A cable of 3.2 mm passes from a prosthetic wrist into the palm through a slot in a 3 mm aluminium plate. The slot is 12.6 × 4.4 mm with round ends, because the cable's plug has to go through it first. Once the cable is through, this part must close the slot, keep dust out and hold the cable off the metal edges while the wrist bends. It is fitted from the palm's side with the plug already on the cable, and has to come out again for service. 150 a year.

The plug is already through when this part goes in, so a closed ring can't be threaded on. A slit from the hole to one end lets it open round the cable. The grommet is moulded whole and slit there with a blade, through body and rim, so the slit has no width.

It is moulded in silicone, which opens that far and closes again, and is soft on the cable. The body is 12.7 × 4.5 mm, 0.1 mm more than the slot each way, so it grips when pressed in and holds the slit shut. The hole is 3.1 mm, a light squeeze on the 3.2 mm cable, and leaves 0.7 mm of silicone at the slot's long sides.

The body is as deep as the plate, 3 mm. A rim 0.9 mm wide and 0.8 mm thick, on the palm's side only, stops it from being pushed through. With no rim below, it pulls straight out.

The blade is there to keep dust out. A slit moulded 0.3 mm wide would stay 0.2 mm open from the cable to the end of the slot, since the squeeze takes up only 0.1 mm. A cut takes nothing away: its two sides are still 4.5 mm high together, in a slot of 4.4 mm, and that 0.1 mm presses them on each other through the depth of the plate.

The model, in CadQuery:

```python
"""Grommet. Moulded whole, then slit with a blade, so that it goes round the lead once the plug has passed."""

import cadquery as cq

WIRE_SLOT = (20, 4.4)
PLATE_T = 3
PLUG_SLOT, WRIST_LEAD_D, GROMMET_RIM = (12.6, WIRE_SLOT[1]), 3.2, (0.9, 0.8)  # the wrist lead's plug passes the slot


def plug_slot(grown=0):
    return cq.Workplane("XY").slot2D(*(size + 2 * grown for size in PLUG_SLOT))


body = plug_slot(0.05).extrude(-PLATE_T)
rim = plug_slot(GROMMET_RIM[0]).extrude(GROMMET_RIM[1])

# The blade's cut has no width, so it isn't modelled. It runs from this hole to the end at +x, through body and rim
result = body.union(rim).faces(">Z").workplane(origin=(0, 0, 0)).hole(WRIST_LEAD_D - 0.1)
```
